This cover slides shut over a compass in a wooden box and is drawn out by hand, often wet, on a boat at sea. It runs in grooves 7 mm high and 6 mm deep in the two side walls, whose inner faces are 268 mm apart, and ends in a like groove in the back wall; from the bottom of that groove to the front face of the box is 330 mm. Measured from the grooves' lower face, the front wall ends level with it, the side walls rise 13 mm above it, and the compass stays 5 mm below it while it is level with the box. It swings in gimbals, whose axes cross 36 mm below that face, and its rim, 105 mm in radius, stands 31 mm above them; 300 covers are needed a year.

The lid must not jam when damp. A solid board this wide could swell by 1%, nearly 3 mm, and bind, so it is painted plywood. At 278.5 mm wide it has 1.5 mm of play between the groove bottoms, which are 280 mm apart.

The panel is 12 mm thick, so it is stiff and still lies 1 mm below the side walls' tops. Bevels 36 mm wide thin its leading edge and both sides to 4.5 mm. Inside the groove the tongue is at most 5.75 mm thick, which leaves 1.25 mm for paint and grit. The underside stays flat and clears the compass by 5 mm, but only while that is level with the box. At 2.8° of heel the rim already rises to 31 cos 2.8° + 105 sin 2.8° = 36.1 mm above the gimbal axes, and touches the lid. At sea the compass must therefore be held level with the box by hand while the lid is slid shut; the shut lid then stops its swing, so it is read only with the lid drawn out.

Its length of 328 mm stops 2 mm short of the box's front face. Four thumb notches, 2.5 mm deep, run across the direction of pull, so a wet thumb has an edge to push on. A router cuts everything from one side.

The part in OpenSCAD (millimetres):

```openscad
// Lid. The leading edge is on x = 0. Three bevels thin it to a tongue that slides in the grooves.

$fn = 96;

BOX_W = 300;
WALL = 16;
EDGE_R = 3;
GROOVE_DEPTH = 6;
LID_L = 328;
LID_T = 12;
LID_EDGE = 4.5;
BEVEL_W = 36;
LID_PLAY = 1.5;
LID_W = BOX_W - 2 * (WALL - GROOVE_DEPTH) - LID_PLAY;
THUMBS = [[64, 0], [283, 0], [292, -18], [292, 18]];  // from the leading edge, from the middle
THUMB_DEPTH = 2.5;
THUMB_BALL = 16;
THUMB_SWEEP = 40;
THUMB_ARC = 45;  // degrees of the sweep, more than the lid meets
eps = 1;

module blank() {
    linear_extrude(LID_T)
        offset(r = EDGE_R)
            offset(delta = -EDGE_R)
                translate([0, -LID_W / 2])
                    square([LID_L, LID_W]);
}

// Wedge above a bevel that rises along +x, centred on y = 0
module bevel(length) {
    rise = eps * (LID_T - LID_EDGE) / BEVEL_W;
    rotate([90, 0, 0])
        linear_extrude(length + 2 * eps, center = true)
            polygon([
                [-eps, LID_EDGE - rise],
                [BEVEL_W + eps, LID_T + rise],
                [-eps, LID_T + rise]
            ]);
}

module front_bevel() {
    bevel(LID_W);
}

module side_bevel() {
    translate([LID_L / 2, -LID_W / 2, 0])
        rotate([0, 0, 90])
            bevel(LID_L);
}

// Lower, outer part of a ring that stands on edge, with its centre on the origin
module thumb() {
    rotate([0, 90, 0])
        rotate([0, 0, -THUMB_ARC / 2])
            rotate_extrude(angle = THUMB_ARC, $fn = 192)
                translate([THUMB_SWEEP, 0])
                    intersection() {
                        circle(d = THUMB_BALL, $fn = 96);
                        translate([0, -THUMB_BALL])
                            square([THUMB_BALL, 2 * THUMB_BALL]);
                    }
}

module lid() {
    difference() {
        blank();
        front_bevel();
        side_bevel();
        mirror([0, 1, 0]) side_bevel();
        for (p = THUMBS)
            translate([p[0], p[1], LID_T - THUMB_DEPTH + THUMB_BALL / 2 + THUMB_SWEEP])
                thumb();
    }
}

lid();
```
